- Plain bearing for the lower end of a small upright gear shaft in a servo; 10,000 a year, two in each.
- Shaft: hardened, ground pivot Ø1.2, with a root radius of 0.1 where it meets the gear. Its end lies 0.5 below the housing's face.
- Housing: aluminium, 0.6 thick at its thinnest, with a through hole of Ø2 H7. A motor shaft turns 0.8 below its face in one of the two places.
- The gear's underside must run 0.2 above the housing's face and rests on the bearing.
- Load: 30 N sideways at stall, a third of that for long spells; up to 2,500 rpm when lightly loaded. In one place the gear that rests on the bearing is free on the shaft and turns at up to 9,400 rpm.
- Grease is put in once, at assembly. Sideways play adds to the servo's lost motion, so keep it near 0.01.

A hardened pivot in thin aluminium needs a softer bearing metal between them. Phosphor bronze bears the load: 30 N on about 1.2 × 0.5 mm is 50 MPa at stall and 17 in steady use. The bush is turned from bar and reamed.

The outside is 2.025, for a press fit in the Ø2 hole, with a 0.1 chamfer to start it. The body is 0.55 long, so it ends inside even the thinnest housing. A flange 2.6 across and 0.2 thick sets the gear's height and takes its thrust.

The bore is 1.21, which gives the 0.01 of play. Pressing in would close it, so the bush goes in on a shouldered sizing pin that sizes the bore last. A countersink of 0.1 at the flange clears the pivot's root radius, so the gear sits flat.

CAD program (FreeCAD, mm):

```python
"""Lower bush."""

import FreeCAD as App
import Part
from FreeCAD import Vector

EDGE_BREAK = 0.1
PIVOT_PLAY = 0.01
PRESS = 0.025
PIVOT_D = 1.2
PIVOT_ROOT_R = 0.1
BUSH_D = 2
BUSH_FLANGE_D = 2.6
BUSH_FLANGE_T = 0.2
LOWER_BUSH_L = 0.55


def edges_at(part, z):
    return [e for e in part.Edges if abs(e.BoundBox.ZMin - z) + abs(e.BoundBox.ZMax - z) < 1e-4]


length = LOWER_BUSH_L

bore = PIVOT_D + PIVOT_PLAY
part = Part.makeCylinder((BUSH_D + PRESS) / 2, length, Vector(0, 0, -length))
part = part.makeChamfer(EDGE_BREAK, edges_at(part, -length))
flange = Part.makeCylinder(BUSH_FLANGE_D / 2, BUSH_FLANGE_T)
part = part.fuse(flange).removeSplitter()

hole = Part.makeCylinder(bore / 2, length + BUSH_FLANGE_T, Vector(0, 0, -length))
# 90 degree countersink: as deep as it is wide
countersink = Part.makeCone(
    bore / 2, bore / 2 + PIVOT_ROOT_R, PIVOT_ROOT_R, Vector(0, 0, BUSH_FLANGE_T - PIVOT_ROOT_R)
)
part = part.cut(hole).cut(countersink).removeSplitter()

result = part
Part.show(result)
```
